- Joins a chipper's sheet-steel feed hopper to its cutter housing, and carries the hopper as a bracket.
- Datum: centre of the hopper's width on the joint; x across, t up.
- Housing side: M6 threads at (±32, 40) and (0, −100). A 2 mm rubber gasket covers x ±65, t −98 to +49, plus a lobe of 11 mm radius round the lowest bolt. The housing's opening is x ±48, t −70 to +20. A safety switch's 3 mm plunger comes through a notch in the gasket at (−61, −52); the hopper's side of the joint must press it flush with the gasket's face, or the motor won't run.
- Hopper side: a duct of 1.5 mm sheet, inside x ±48, inner ceiling at t 28.5, underside of the floor at t −70. The floor runs on through the joint as a tongue.
- Load: 150 N at the hopper's handle, 607 mm out, in any direction.
- Outdoors; 3,000 a year.

A pull of 150 N at 607 mm puts 91 N m on the joint. Between the upper and lower bolts, 140 mm apart, that is 650 N on the single lower bolt.

The flange is a flat 6 mm plate of S235, laser cut, welded to the duct and powder coated. The lower bolt sits 30 mm from the duct's floor, so it bends the plate with 19.5 N m. Spread over about 60 mm of width, that gives 54 MPa; a 3 mm plate would see 217 MPa, close to yield. The stiff plate also keeps the gasket pressed between only three bolts.

The outline covers the gasket and the switch's plunger, with an ear of 11 mm radius round the lower bolt, blended in by 6 mm radii. The opening is 96 mm wide and runs from t −70 to +28, so it passes the floor's tongue. Holes of 6.6 mm clear the M6 bolts.

The part in FreeCAD (millimetres):

```python
"""Hopper flange."""

import FreeCAD as App
import Part
from FreeCAD import Vector

HOUSING_W = 96
FLANGE_T = 6
FLANGE_B = 130
FLANGE_LOW = -98
FLANGE_HIGH = 49
INLET_LOW = -70
FLANGE_BOLTS, EAR_R = [(-32, 40), (32, 40), (0, -100)], 11  # the lower bolt stands on an ear, clear of a weld below the housing's opening
HOPPER_T = 1.5
HOPPER_TOP = 30
CEILING = HOPPER_TOP - HOPPER_T
thickness = FLANGE_T
hole = 6.6
high = CEILING - 0.5


def upright_edges(shape):
    return [e for e in shape.Edges if abs(e.tangentAt(e.FirstParameter).z) > 0.99]


# the ear is turned to keep its seam inside the flange
ear_centre = Vector(*FLANGE_BOLTS[-1], 0)
ear = Part.makeCylinder(EAR_R, thickness, ear_centre)
ear.rotate(ear_centre, Vector(0, 0, 1), 90)

inlet = Part.makeBox(HOUSING_W, high - INLET_LOW, thickness, Vector(-HOUSING_W / 2, INLET_LOW, 0))
bolts = [Part.makeCylinder(hole / 2, thickness, Vector(x, y, 0)) for x, y in FLANGE_BOLTS]

flange = Part.makeBox(FLANGE_B, FLANGE_HIGH - FLANGE_LOW, thickness, Vector(-FLANGE_B / 2, FLANGE_LOW, 0))
flange = flange.makeFillet(4, upright_edges(flange))
flange = flange.fuse(ear).removeSplitter()

# the two corners where the ear meets the flange's lower edge
corners = [
    e
    for e in upright_edges(flange)
    if abs(e.CenterOfMass.x) < 2 * EAR_R and abs(e.CenterOfMass.y - FLANGE_LOW) < 1
]
flange = flange.makeFillet(6, corners)

result = flange.cut([inlet, *bolts])
Part.show(result)
```
